The shaft carries shutters and sample holders in an ultra-high vacuum chamber. Measure everything in mm from its chamber tip.

Holders need a diameter of 9.98 to 9.99 over the first 50, and their clamp screw bears on the first 20. A cover with a 15 hole sits at 61 to 65. Two bearings take the shaft: 12 x 32 x 10 from 75 to 85, which also locates it, and 10 x 26 x 8 from 180 to 188. Snap rings SW 12 (groove 11.4 x 1.1) and SW 10 (groove 9.6 x 1.1) hold their outer sides. A magnet rotor, bored 12 and 70 long, sits from 109 to 179, with a 3 mm cross pin at 114. The housing's floor is at 192.

At the tip act 75 N axially and 80 N sideways, with up to 3 N m of torque. No gas may be trapped. Bake at 120 °C; 300 a year.

Bending is worst where the thin front part ends, at 69 mm: 80 x 69 = 5,520 N mm over a section modulus of 97.7 mm³ gives 56 MPa. That is low enough for 304, which also suits the vacuum. The shaft is turned, then ground between centres so that all fits share one axis.

The front is 9.985 mm, with a flat 1 mm deep and 20 mm long, so clamp marks do not spoil the fit. The bearing journals are 12.005 and 10.005 mm, a light press. A 16 mm shoulder behind the front bearing takes thrust one way and the snap ring takes it the other.

Under the rotor the shaft is 11.98 mm, relieved to 11.4 mm in the middle. Only two lands, 10 and 8 mm long, guide the rotor's bore. A second flat, 0.6 mm deep, vents the relief at both ends. The shaft stops at 191 mm, 1 mm short of the floor.

The part in FreeCAD (millimetres):

```python
"""Shaft."""

import FreeCAD as App
import Part
from FreeCAD import Vector

FIT = 0.02
GRIP = 0.005
FRONT_BORE, FRONT_W = 12, 10  # 6201
REAR_BORE, REAR_W = 10, 8  # 6000
FRONT_GROOVE = 11.4
REAR_GROOVE = 9.6
SHAFT_RING_T = 1
RING_PLAY = 0.1
CROSS_PIN_D = 3
MAGNET_L = 30
MAGNET_AT = 84
FRONT_VAC_AT = 25
REAR_VAC_AT = 130
SHAFT_D, STAND_OUT, FLAT_L, FLAT_R = 9.985, 50, 20, 4
SHAFT_L, SHOULDER_D, WAIST_D, RELIEF_D, VENT_R = 191, 16, 12, 11.4, 5.4
JOURNAL_FROM, WAIST_FROM, RELIEF_FROM, RELIEF_TO = 71, 106, 119, 171
SHOULDER_FROM, WAIST_TO = STAND_OUT + FRONT_VAC_AT + FRONT_W, STAND_OUT + REAR_VAC_AT
SHAFT_OUT = [(SHAFT_D, 0, 0.5), (SHAFT_D, JOURNAL_FROM - 2), (FRONT_BORE + GRIP, JOURNAL_FROM), (FRONT_BORE + GRIP, SHOULDER_FROM),
             (SHOULDER_D, SHOULDER_FROM, 0.2), (SHOULDER_D, WAIST_FROM, 0.2), (WAIST_D - FIT, WAIST_FROM), (WAIST_D - FIT, WAIST_TO),
             (REAR_BORE + GRIP, WAIST_TO), (REAR_BORE + GRIP, SHAFT_L, 0.5)]
SHAFT_GROOVES = [(d, z - RING_PLAY / 2, z + SHAFT_RING_T + RING_PLAY / 2)
                 for d, z in ((FRONT_GROOVE, SHOULDER_FROM - FRONT_W - SHAFT_RING_T), (REAR_GROOVE, WAIST_TO + REAR_W))]
SHAFT_RELIEF, VENT_FROM = (RELIEF_D, RELIEF_FROM, RELIEF_TO), WAIST_FROM + 1
JACKET_L = 60
BOSS_L = 10
HUB_AT = MAGNET_AT - (JACKET_L - MAGNET_L) / 2 - BOSS_L
CROSS_PIN_AT = HUB_AT + BOSS_L / 2


def polygon_face(points):
    return Part.Face(Part.makePolygon(points + points[:1]))


def half_section(outside, grooves=()):
    """The sketch of a turned piece; grooves are (diameter, from, to)."""
    corners = outside + [(0, outside[-1][1]), (0, outside[0][1])]
    points = []
    for i, (d, z, *size) in enumerate(corners):
        corner = Vector(d / 2, 0, z)
        if not size:
            points.append(corner)
            continue
        # a chamfered corner becomes a point on each of its two sides
        for near_d, near_z, *_ in (corners[i - 1], corners[(i + 1) % len(corners)]):
            side = Vector(near_d / 2, 0, near_z) - corner
            side.normalize()
            points.append(corner + side * size[0])
    half = polygon_face(points)
    for d, start, end in grooves:
        half = half.cut(polygon_face([Vector(d / 2, 0, start), Vector(d * 1.5, 0, start),
                                      Vector(d * 1.5, 0, end), Vector(d / 2, 0, end)]))
    return half.Faces[0]


shaft = half_section(SHAFT_OUT, grooves=[*SHAFT_GROOVES, SHAFT_RELIEF]).revolve(Vector(0, 0, 0), Vector(0, 0, 1), 360)
for radius, start, end in ((FLAT_R, 0, FLAT_L), (VENT_R, VENT_FROM, SHAFT_L)):
    shaft = shaft.cut(Part.makeBox(SHAFT_D, SHAFT_D, end - start, Vector(radius, -SHAFT_D / 2, start)))
shaft = shaft.cut(Part.makeCylinder(CROSS_PIN_D / 2, 2 * SHOULDER_D,
                                    Vector(-SHOULDER_D, 0, STAND_OUT + CROSS_PIN_AT), Vector(1, 0, 0)))

result = shaft
Part.show(result)
```
